This is the upper link between a buggy's chassis and its left front wheel carrier. Set the origin on the inner hinge pin, level with the wheel's axle; x runs outward along the link, y rearward.

- Hinge pin: 5.95 mm, along y. The supports' faces are at y = -46.2 and 16.2. At the link's height the supports reach only 8 mm outward from the pin, so the link may pass behind a face farther out.
- Outer joint: a bought ball joint, 13 mm across and 4.4 mm thick, at x = 112, y = 0. The wheel carrier is below it.
- A 24 mm coil spring passes through the link's plane at y = -11, about 30 mm from the pin. It runs outward on its way down and meets the link at down to 47°.
- The link swings 9° down and 23° up.
- A 200 N landing pushes it inward with about 125 N.

Mud and stones hit it directly. 2,000 of this hand a year.

The spring stands where a straight link would run, so the arm becomes a frame round it. At 47° the 24 mm spring needs some 40 mm along the arm, and the window starts 7.5 mm from the pin and runs to about 60. The rear edge bows backward to keep a full bar there.

I use PA6-GF30, injection moulded: tough enough for stones, and cheap to shape as a frame. The arm is 8 mm thick, hollowed from below to a skin of 2 to 3 mm with walls round it, so it cools evenly.

A 12 mm tube, 62 mm long, spans the supports with 0.2 mm free at each end. Two side cores meet in its 6.1 mm bore.

The ball joint is pressed in from above, 0.08 mm tight, onto a lip on the carrier's side. The inward push of 125 N goes straight into the 19 mm boss.

CAD program (CadQuery, mm):

```python
"""Left upper wishbone."""

from math import hypot, radians, sin, tan
import cadquery as cq

DRAFT = 1
RIB = 3
ARM = 8
SEAT_TIGHT = 0.08
PIN_HOLE = 6.1
PIN_TUBE = 12
SOCKET_D = 13
SOCKET_HALF = 2.2
UPPER_PIN = (33, 31)
KINGPIN_X = 145
KINGPIN_HALF = 26
ARM_FRONT = -46
ARM_REAR = 16
UPPER_BALL = (KINGPIN_X, KINGPIN_HALF)


def outline(corners, z=0):
    """A closed profile at height z through corners (x, y) or (x, y, radius)."""
    points = [cq.Vector(c[0], c[1], 0) for c in corners]
    profile = cq.Workplane("XY", origin=(0, 0, z))
    for k, corner in enumerate(points):
        radius = corners[k][2] if len(corners[k]) > 2 else 0
        start = corner
        if radius:
            a = (points[k - 1] - corner).normalized()
            b = (points[(k + 1) % len(points)] - corner).normalized()
            half = a.getAngle(b) / 2
            leg = radius / tan(half)
            start, end = corner + a * leg, corner + b * leg
            middle = corner + (a + b).normalized() * (radius / sin(half) - radius)
        if k:
            profile = profile.lineTo(start.x, start.y)
        else:
            profile = profile.moveTo(start.x, start.y)
        if radius:
            profile = profile.threePointArc((middle.x, middle.y), (end.x, end.y))
    return profile.close()


def oblong(x0, y0, x1, y1, radius):
    return [(x0, y0, radius), (x1, y0, radius), (x1, y1, radius), (x0, y1, radius)]


length = hypot(UPPER_BALL[0] - UPPER_PIN[0], UPPER_BALL[1] - UPPER_PIN[1])
corners = [(0, -44), (59, -36, 12), (96, -11, 12), (length, -8), (length, 8), (97, 9), (29, 21.5, 8), (16, 15), (0, 15)]
window = [(7.5, -33, 2), (54, -27, 6), (63, -19, 3), (63, 6, 3), (29, 12.5, 6), (17, 6), (7.5, 6, 2)]
hollow = [(7, -40.5), (58, -34), (95, -9), (103, -7), (103, 6), (29, 19), (16.5, 12.5), (7, 12.5), (7, 8), (16.5, 8), (29, 14.7), (65, 8), (65, -20), (55, -29), (7, -35.5)]

# A plate about its parting line, drafted both ways.
part = outline(corners).extrude(ARM / 2, taper=DRAFT).mirror("XY", union=True)
part = part.cut(outline(window, -ARM / 2).extrude(ARM / 2, taper=DRAFT).mirror("XY", union=True))

# The pin tube
pin = cq.Workplane("XZ", origin=(0, ARM_REAR, 0))
part = part.union(pin.circle(PIN_TUBE / 2).extrude(ARM_REAR - ARM_FRONT))

# A round that narrows with draft from the parting line to each height.
ball = cq.Workplane("XZ", origin=(length, 0, 0))
boss_end = 19 / 2 - ARM / 2 * tan(radians(DRAFT))
part = part.union(
    ball.polyline([(0, -ARM / 2), (boss_end, -ARM / 2), (19 / 2, 0), (boss_end, ARM / 2), (0, ARM / 2)])
    .close()
    .revolve(360, (0, 0, 0), (0, 1, 0))
)

# The hollow in an arm's underside.
part = part.cut(outline([(*c, 1) for c in hollow], -ARM / 2).extrude(ARM - RIB, taper=DRAFT))

# The slot has a wall in the hollow.
wall = outline(oblong(68.5 - 2, -4.5 - 2, 87 + 2, -0.5 + 2, 1.9 + 2), RIB - ARM / 2)
part = part.union(wall.extrude(ARM - RIB, taper=DRAFT).mirror("XY"))
slot = outline(oblong(68.5, -4.5, 87, -0.5, 1.9), -ARM / 2)
part = part.cut(slot.extrude(ARM / 2, taper=DRAFT).mirror("XY", union=True))

part = part.cut(pin.circle(PIN_HOLE / 2).extrude(ARM_REAR - ARM_FRONT))

# A moulded seat with a lead-in, for a ring that is pressed in.
seat = (SOCKET_D - SEAT_TIGHT) / 2
part = part.cut(
    ball.polyline(
        [
            (0, ARM / 2),
            (seat + 0.5, ARM / 2),
            (seat, ARM / 2 - 0.5),
            (seat, -SOCKET_HALF),
            ((SOCKET_D - 2.4) / 2, -SOCKET_HALF),
            ((SOCKET_D - 1) / 2, -ARM / 2),
            (0, -ARM / 2),
        ]
    )
    .close()
    .revolve(360, (0, 0, 0), (0, 1, 0))
)

recess = outline([(66, -19, 1.5), (92, -6, 1.5), (92, 2, 1.5), (66, 6, 1.5)], -ARM / 2)
part = part.cut(recess.extrude(1, taper=20).mirror("XY"))

result = part
```
